- Seals a cast cover onto the back of a robot's elbow housing, which holds a motor and cables.
- Datum: centre of the joint; sizes are width × height in mm.
- Housing: milled flat, opening 82 × 128 with 12 radii.
- Cover: flange 98 × 158 with 9 radii, milled flat; its hollow is about 76 × 142 at the joint.
- Four M4 screws at (±41, ±72) pull the cover down.
- Must keep out hosed water and glaze to IP65, and survive a cover that is taken off for service. Some grease may reach it.
- 300 a year.

Two milled faces and four screws call for a soft flat gasket. Nitrile stands grease and water, and sheet of 1 mm is cut in one stroke on a steel-rule die, a cheap tool that suits 300 a year.

I plan for a squeeze to 0.8 mm. Thinner sheet would take up less unevenness between screws that are 144 mm apart.

The outline follows the cover's flange, 98 × 158 mm, so its edge shows if it lies crooked. The two openings it joins differ, so I choose one between them: 78 × 134 mm with 17 mm corners. At least 7 mm of rubber is then gripped from both sides all the way round. The large corner radii leave nearly 10 mm of rubber inside each screw hole, where a narrow strip would tear. The holes are 4.5 mm, so the screws pass without dragging the rubber.

The part in FreeCAD (millimetres):

```python
"""Rear gasket."""

import FreeCAD as App
import Part
from FreeCAD import Vector


def corners(width, height):
    return [(a * width / 2, b * height / 2) for a, b in ((1, -1), (1, 1), (-1, 1), (-1, -1))]


def oblong(width, height, radius, thickness):
    """A rounded rectangle, centred on the origin."""
    box = Part.makeBox(width, height, thickness, Vector(-width / 2, -height / 2, 0))
    upright = [e for e in box.Edges if e.BoundBox.ZLength > thickness / 2]
    return box.makeFillet(radius, upright)


GASKET_SHEET = 1.0
REAR_FLANGE = (98, 158, 9)
REAR_OPENING = (82, 128)
REAR_SPOTS = corners(82, 144)


def eyes(spots, d):
    return [Part.makeCylinder(d / 2, GASKET_SHEET, Vector(u, v, 0)) for u, v in spots]


def gasket(outline, opening, spots, size):
    return outline.cut([opening, *eyes(spots, size + 0.5)])


result = gasket(
    oblong(*REAR_FLANGE[:2], 9, GASKET_SHEET),
    oblong(REAR_OPENING[0] - 4, REAR_OPENING[1] + 6, 17, GASKET_SHEET),
    REAR_SPOTS,
    4,
)
Part.show(result)
```
